Inside each foot of a toy robot, this half case and its lid hold the drive and carry the leg. From the ankle, in mm, x is backward, y up from the floor and z toward the lid; the halves meet at z = 0. Axles of 3 mm lie at (22, 15), with a gear 20.6 across, and at (-56, 15). The motor, 20.4 across with flats 15.4 apart, lies along x at y = 16.6, from x = 6.8 to -18.3, with end bosses of 6.15 and 10. A gear pin of 1.5 at (13.8, 24.1) ends at z = -6.9. The ankle post at (0, 50) is at most 7.41 across at z = -6 and 7.48 at -9.4. A link 4 thick, central in z, pulls with 25 N on a 4 × 14 pin at (15, 50). The wheels begin at z = -9.6. The ankle carries 13 N. Make 200,000 a year.

One tray can hold motor, gears, axles and ankle, so all their distances come from a single moulding. ABS is stiff enough for 13 and 25 N and shrinks little.

The tray is 9.4 mm deep, which leaves 0.2 mm to the wheels, with 1.5 mm walls. Its lower edge dips to 2.8 mm above the floor under the large gear, and a tower rises at the ankle to 57 mm. Ribs across the tray cradle the motor and take its end bosses, so it can't slide or turn.

The axles run in 3.15 mm bores. The ankle's bore follows the taper of the thickest post with 0.2 mm of play, in a 10.6 mm boss that lengthens the thin wall to a bearing of 3.4 mm. The link's pin is pressed into a post beside an open slot, 2.3 mm deep on this side, in which the link swings.

Two posts have 1.6 mm holes for the lid's tapping screws. Everything draws along z.

The part in build123d (millimetres):

```python
"""Chassis case."""

import math
from build123d import *

def tan(degrees):
    return math.tan(math.radians(degrees))


def around(radius, degrees, about=(0, 0)):
    return about[0] + radius * math.cos(math.radians(degrees)), about[1] + radius * math.sin(math.radians(degrees))


def rect(x0, x1, y0, y1, radius=0.0):
    return [(x0, y0, radius), (x1, y0, radius), (x1, y1, radius), (x0, y1, radius)]


RIB = 1.3
RIB_DRAFT = 0.6  # degrees, on ribs, bosses and bores
GAP = 0.1  # play round a trapped piece
SNUG = 0.04
SMALL_SCREW = (2, 6, 3.8)
WELL = 7.2
HIP_Z = 185
SHIN_X = 51
FOOT_X = 55
KNEE, ANKLE = (-8, -61), (14, -74)  # from the hip, and from the knee: backward, upward
ANKLE_Z = HIP_Z + KNEE[1] + ANKLE[1]
LINK_OFFSET = 15
LINK_THICK = 4
LINK_PIN = 4
LINK_PIN_LENGTH = 14
PIVOT_PLAY = 0.2
SOLE_Z = 15
FINE = 0.5
PINION_TEETH = 9
WORM_WHEEL_TEETH = 20
AXLE_TEETH = 40
WORM_PITCH_D = 5
WORM_LENGTH = 7
WORM_FLOOR = 1
WORM_REACH = (WORM_PITCH_D + FINE * WORM_WHEEL_TEETH) / 2
UPPER_LAYER = (3.1, 6.1)
PIN_D, PIN_LENGTH, PIN_TOP = 1.5, 14, 7.1
BOX_SEAT = 1.5
TYRE_D = 30
AXLE_D = 3
REAR_AXLE, FRONT_AXLE = (22, TYRE_D / 2), (-56, TYRE_D / 2)
FOOT_WHEEL_AT = around(FINE * (PINION_TEETH + AXLE_TEETH) / 2, 132, REAR_AXLE)
BIG_MOTOR = dict(d=20.4, flats=15.4, length=25.1, boss=6.15, boss_h=1.6, shaft=9.5, tail=(10, 2.3))  # size 130, with the boss of its rear bearing
FOOT_MOTOR_Y, FOOT_MOTOR_FACE = FOOT_WHEEL_AT[1] - WORM_REACH, FOOT_WHEEL_AT[0] - BIG_MOTOR["shaft"] + WORM_LENGTH / 2 - WORM_FLOOR
CHASSIS_H, CHASSIS_WALL, CHASSIS_TOP = 9.4, 1.5, 28.5
CHASSIS = [(-63, 5, 4), (12, 5, 3), (16, 2.8, 3), (28, 2.8, 3), (33, 7, 3), (37.5, 7, 2.7), (37.5, SOLE_Z, 2.7), (34.3, SOLE_Z, 0.3), (34.3, 25, 6), (22, 35, 4), (22, 57, 5),
           (-8, 57, 7), (-8, CHASSIS_TOP, 3), (-63, CHASSIS_TOP, 8)]
CHASSIS_SCREWS = ((-44, 17), (4, 37))


def outline(points, grow=0.0, z=0.0):
    """A closed outline through corners (x, y) or (x, y, radius), moved out by grow."""
    corners = [Vector(p[0], p[1], z) for p in points]
    hand = math.copysign(1, sum(a.cross(b).Z for a, b in zip(corners, corners[1:] + corners[:1])))
    runs = []
    for k, corner in enumerate(corners):
        into, out = (corner - corners[k - 1]).normalized(), (corners[(k + 1) % len(corners)] - corner).normalized()
        turn = math.atan2(into.cross(out).Z, into.dot(out))
        normal = Vector(into.Y + out.Y, -into.X - out.X).normalized() * hand
        corner = corner + normal * (grow / math.cos(turn / 2))
        if len(points[k]) < 3 or not points[k][2]:
            runs.append((corner, None, corner))
            continue
        bulge = math.copysign(1, turn * hand)
        radius = max(points[k][2] + grow * bulge, 0.3)
        leg = radius * math.tan(abs(turn) / 2)
        runs.append((corner - into * leg, corner - normal * (bulge * radius * (1 / math.cos(turn / 2) - 1)), corner + out * leg))
    edges = []
    for (start, middle, end), following in zip(runs, runs[1:] + runs[:1]):
        if middle is not None:
            edges.append(Edge.make_three_point_arc(start, middle, end))
        edges.append(Edge.make_line(end, following[0]))
    return Wire(edges)


def prism(points, z0, z1, draft=RIB_DRAFT, grow=0.0):
    """The outline at z0, drawn to z1 and narrowing by the draft."""
    if not draft:
        return Solid.extrude(Face(outline(points, grow, z0)), (0, 0, z1 - z0))
    return Solid.make_loft([outline(points, grow, z0), outline(points, grow - abs(z1 - z0) * tan(draft), z1)], ruled=True)


def tub(points, z0, z1, draft, grow, edge):
    """A prism whose edge at z1 is rounded with that radius."""
    way, turns = math.copysign(edge, z1 - z0), [math.radians(draft + (84 - draft) * k / 4) for k in range(5)]
    shoulder = z1 - way * (math.sin(turns[-1]) - math.sin(turns[0]))
    rounding = [outline(points, grow - abs(shoulder - z0) * tan(draft) + edge * (math.cos(t) - math.cos(turns[0])), z1 - way * (math.sin(turns[-1]) - math.sin(t))) for t in turns]
    return prism(points, z0, shoulder, draft, grow).fuse(Solid.make_loft(rounding))


def post(at, diameter, z0, z1, draft=RIB_DRAFT):
    """A round post of that diameter at z0, narrowing by the draft toward z1."""
    plane, length = Plane((*at, z0), x_dir=(0.6, 0.8, 0), z_dir=(0, 0, z1 - z0)), abs(z1 - z0)
    return Solid.make_cone(diameter / 2, diameter / 2 - length * tan(draft), length, plane) if draft else Solid.make_cylinder(diameter / 2, length, plane)


def bore(at, diameter, z0, z1):
    """A hole of that diameter at z0, opening by the draft toward z1."""
    return post(at, diameter, z0, z1, -RIB_DRAFT)


def turned(profile, at=(0, 0), side=1):
    """A body of revolution about z from corners (radius, z) or (radius, z, fillet)."""
    face = Plane.XZ * Face(outline([(p[0], p[1] * side, *p[2:]) for p in profile]))
    return Solid.revolve(face, 360, Axis.Z).rotate(Axis.Z, 53).translate((*at, 0))


def rod(diameter, start, end):
    way = Vector(end) - Vector(start)
    return Solid.make_cylinder(diameter / 2, way.length, Plane(start, z_dir=way))


def join(*shapes):
    add(list(shapes))


def cut(*shapes):
    add(list(shapes), mode=Mode.SUBTRACT)


def hollow(room, *standing):
    """Cores the room out, and leaves bosses and ribs standing in it."""
    cut(room.cut(*standing) if standing else room)


def rib(start, end, side, tip=0.0, thick=RIB):
    """A rib between two points, from its tip up into the wall."""
    way = (Vector(end) - Vector(start)).normalized() * (thick / 2)
    corners = [(p[0] - k * way.Y, p[1] + k * way.X) for p, k in ((start, 1), (start, -1), (end, -1), (end, 1))]
    return prism(corners, side * tip, side * 50, -RIB_DRAFT)


def pocket(points, side, depth, play=GAP):
    """A pocket from the parting face that has its play at the bottom and opens toward its mouth."""
    return prism(points, side * (depth + play), -side, -RIB_DRAFT, play)


def pilot(at, screw, z0, way, depth=None):
    """The cored hole in which a tapping screw cuts its thread."""
    return post(at, 0.8 * screw[0], z0 - way * 0.2, z0 + way * (depth or screw[1] - 0.8))


def motor_cradle(motor, across, y0, y1):
    """The seat for a motor that lies along y in the parting face."""
    flat = motor["flats"] / 2 + 0.05
    return rod(motor["d"] + GAP, (across, y0, 0), (across, y1, 0)) & prism(rect(across - 20, across + 20, y0 - 1, y1 + 1), -flat, flat, 0)


def case_screws(screws, side, height):
    """Wells in a gearbox's lid, pilot holes in its case."""
    if side > 0:
        clear, well = SMALL_SCREW[0] / 2 + 0.1, SMALL_SCREW[2] / 2 + 0.2
        cut(*(turned([(0, -1), (clear, -1), (clear, BOX_SEAT), (well, BOX_SEAT), (well + 0.1, height + 1), (0, height + 1)], at) for at in screws))
    else:
        cut(*(pilot(at, SMALL_SCREW, 0, -1, 5.6) for at in screws))


def pin_holes(places, side):
    return [post(at, PIN_D + 0.04, 0, PIN_TOP + 0.05 if side > 0 else PIN_TOP - PIN_LENGTH, 0) for at in places]


def pivot_bore(at, side, waist):
    """The bore for a pivot post of the shin. It follows the post's draft, which starts at waist."""
    return post(at, WELL + PIVOT_PLAY + 2 * (5 - side * waist) * tan(RIB_DRAFT), side * 5, side * 30, -RIB_DRAFT)


def pin_seat(at, mouth, end, play=-SNUG):
    """The hole for a link's steel pin, with a lead-in."""
    radius, way = (LINK_PIN + play) / 2, math.copysign(1, end - mouth)
    return turned([(0, mouth - way), (radius + 0.3, mouth - way), (radius + 0.3, mouth), (radius, mouth + way * 0.3), (radius, end), (0, end)], at)


side = -1

floor, motor, lying = side * (CHASSIS_H - CHASSIS_WALL), BIG_MOTOR, Rot(0, 0, -90)
ankle, link_pin, link_side = (0, ANKLE_Z), (LINK_OFFSET, ANKLE_Z), LINK_THICK / 2 + 0.2
front, rear = FOOT_MOTOR_FACE + GAP + RIB / 2, FOOT_MOTOR_FACE - motor["length"] - GAP - RIB / 2
boss_seat = lambda diameter, x: rod(diameter, (x - 1.5, FOOT_MOTOR_Y, 0), (x + 1.5, FOOT_MOTOR_Y, 0))
with BuildPart() as part:
    join(tub(CHASSIS, 0, side * CHASSIS_H, 1, 0, 1.5 * CHASSIS_WALL))
    hollow(tub(CHASSIS, 0, floor, 1, -CHASSIS_WALL, CHASSIS_WALL / 2),
           rib((front, 4), (front, 20.8), side, thick=RIB - 0.15), rib((rear, 4), (rear, CHASSIS_TOP), side, thick=RIB - 0.15), rib((-10, 4), (-10, CHASSIS_TOP), side),
           *(post(at, 6.4 if side > 0 else 4.8, 0, 2 * floor, -RIB_DRAFT) for at in CHASSIS_SCREWS),
           post(FOOT_WHEEL_AT, 3.4, UPPER_LAYER[1] + 0.15 if side > 0 else -1.9, 2 * floor, -RIB_DRAFT),
           post(ankle, WELL + 3.4, side * 6, 2 * floor, -RIB_DRAFT), post(link_pin, LINK_PIN + 3.6, side * link_side, 2 * floor, -RIB_DRAFT))
    cut(lying * motor_cradle(motor, -FOOT_MOTOR_Y, rear + RIB / 2, front - RIB / 2), boss_seat(motor["boss"] + 0.05, front), boss_seat(motor["tail"][0] + 0.3, rear))
    cut(*(bore(at, AXLE_D + 0.15, side * (CHASSIS_H + 1), 0) for at in (REAR_AXLE, FRONT_AXLE)), pivot_bore(ankle, side, side * (SHIN_X - FOOT_X)))
    cut(pocket(rect(6, 25, 44, 60), side, link_side + 0.1, 0) - post(link_pin, LINK_PIN + 3.8, -5, 5, 0))
    cut(*pin_holes([FOOT_WHEEL_AT], side), pin_seat(link_pin, side * link_side, side * (LINK_PIN_LENGTH / 2 + GAP * (side > 0)), 0 if side > 0 else -SNUG))
    case_screws(CHASSIS_SCREWS, side, CHASSIS_H)
    if side > 0:
        cut(prism(rect(rear + 1.7, rear + 4.7, FOOT_MOTOR_Y - 3.5, FOOT_MOTOR_Y + 3.5, 1), floor - 1, CHASSIS_H + 1, 0))

result = part.part
```
